Under a spraying drone, a cage of 16 mm tubes carries the tank, and this part joins two of its rails to a 20 mm upright leg. From the leg's axis at rail height, the long rail comes from -x along y 0 and ends at x -13; the cross rail comes from +y along x -37 and ends at y 11; both lie level, with vertical 4.2 mm holes at (-37, 0) and (-37, 20), and the leg is cross-drilled 4.2 mm at 20 mm below, along the line at 45° between +x and +y. In the hardest landing the part carries 350 N down and each rail pulls with about 480 N. The leg is pushed up through it from below, it gets wet with chemicals, and 200 a year are wanted.

Three sockets at right angles, two of them meeting, would take a complicated mould or a lot of milling. For 200 a year I sinter the part in PA12, with no tooling.

The leg's sleeve is 28 mm outside and 43 mm long, most of it below the rails' axes, where the leg's bolt passes. The rail sockets are 23 and 22 mm outside. All bores are 0.3 mm over their tubes, with chamfered mouths so that they start easily.

M4 bolts through the tubes carry the loads; the fit alone would let a rail creep out. Where each bolt passes, 9 mm bosses give its head and nut a flat seat and add bearing length. A rail's 480 N on 4 mm by twice 3.85 mm of nylon is about 16 MPa, and the leg's 350 N about 10 MPa, both modest for PA12.

The part in FreeCAD (millimetres):

```python
"""Left corner."""

import math
import FreeCAD as App
import Part
from FreeCAD import Vector

CLEAR = {3: 3.4, 4: 4.5}          # clearance holes
LEG = (165, 131)
LEG_D = 20
RAIL_D = 16
CROSS_X = 128
CORNER_D = 23
CORNER_BOLT = 20
CROSS_BOLT = 20
CORNER_SLEEVE_D, CORNER_LEAD = 28, 0.8
LONG_RAIL, CROSS_RAIL = 2 * LEG[0] - 26, 2 * LEG[1] - 22

ORIGIN = Vector(0, 0, 0)
ALONG_X, ALONG_Y, ALONG_Z = Vector(1, 0, 0), Vector(0, 1, 0), Vector(0, 0, 1)


def rod(d, z0, z1, at=ORIGIN, along=ALONG_Z):
    """A round feature from z0 to z1, measured from a point along an axis."""
    return Part.makeCylinder(d / 2, abs(z1 - z0), at + along * min(z0, z1), along)


BRANCH, CORNER_BOSS, SLEEVE_BOSS = LEG[0] - CROSS_X, CORNER_D / 2 + 0.5, CORNER_SLEEVE_D / 2 + 0.5


def led_in(d, floor, mouth, at=ORIGIN, along=ALONG_Z):
    """A bore with a chamfer at its mouth."""
    r, out = d / 2, along * math.copysign(1, mouth - floor)
    start = at + along * mouth - out * CORNER_LEAD
    bore = Part.makeCylinder(r, abs(mouth - floor) - CORNER_LEAD, at + along * floor, out)
    lead = Part.makeCone(r, r + 2 * CORNER_LEAD, 2 * CORNER_LEAD, start, out)
    return bore.fuse(lead)


hand = -1

bolt = App.Rotation(ALONG_Z, -45 * hand).multVec(ALONG_X)
branch = Vector(-BRANCH, 0, 0)
low, long_mouth, cross_mouth = -CORNER_BOLT - 9, -BRANCH - 14, -28 * hand
cross_bolts = [branch, Vector(-BRANCH, -CROSS_BOLT * hand, 0)]
corner_bolt = Vector(0, 0, -CORNER_BOLT)

corner = rod(CORNER_SLEEVE_D, low, 14).multiFuse(
    [rod(CORNER_D, long_mouth, 0, along=ALONG_X), rod(CORNER_D - 1, cross_mouth, 0, branch, ALONG_Y)]
    + [rod(9, -CORNER_BOSS, CORNER_BOSS, at) for at in cross_bolts]
    + [rod(9, -SLEEVE_BOSS, SLEEVE_BOSS, corner_bolt, bolt)]
).removeSplitter()

for bore in (
    led_in(LEG_D + 0.3, 40, low),
    led_in(RAIL_D + 0.3, LONG_RAIL / 2 - LEG[0], long_mouth, along=ALONG_X),
    led_in(RAIL_D + 0.3, (CROSS_RAIL / 2 - LEG[1]) * hand, cross_mouth, branch, ALONG_Y),
):
    corner = corner.cut(bore)
for at in cross_bolts:
    corner = corner.cut(rod(CLEAR[4], -20, 20, at))
corner = corner.cut(rod(CLEAR[4], -20, 20, corner_bolt, bolt))

result = corner.removeSplitter()
Part.show(result)
```
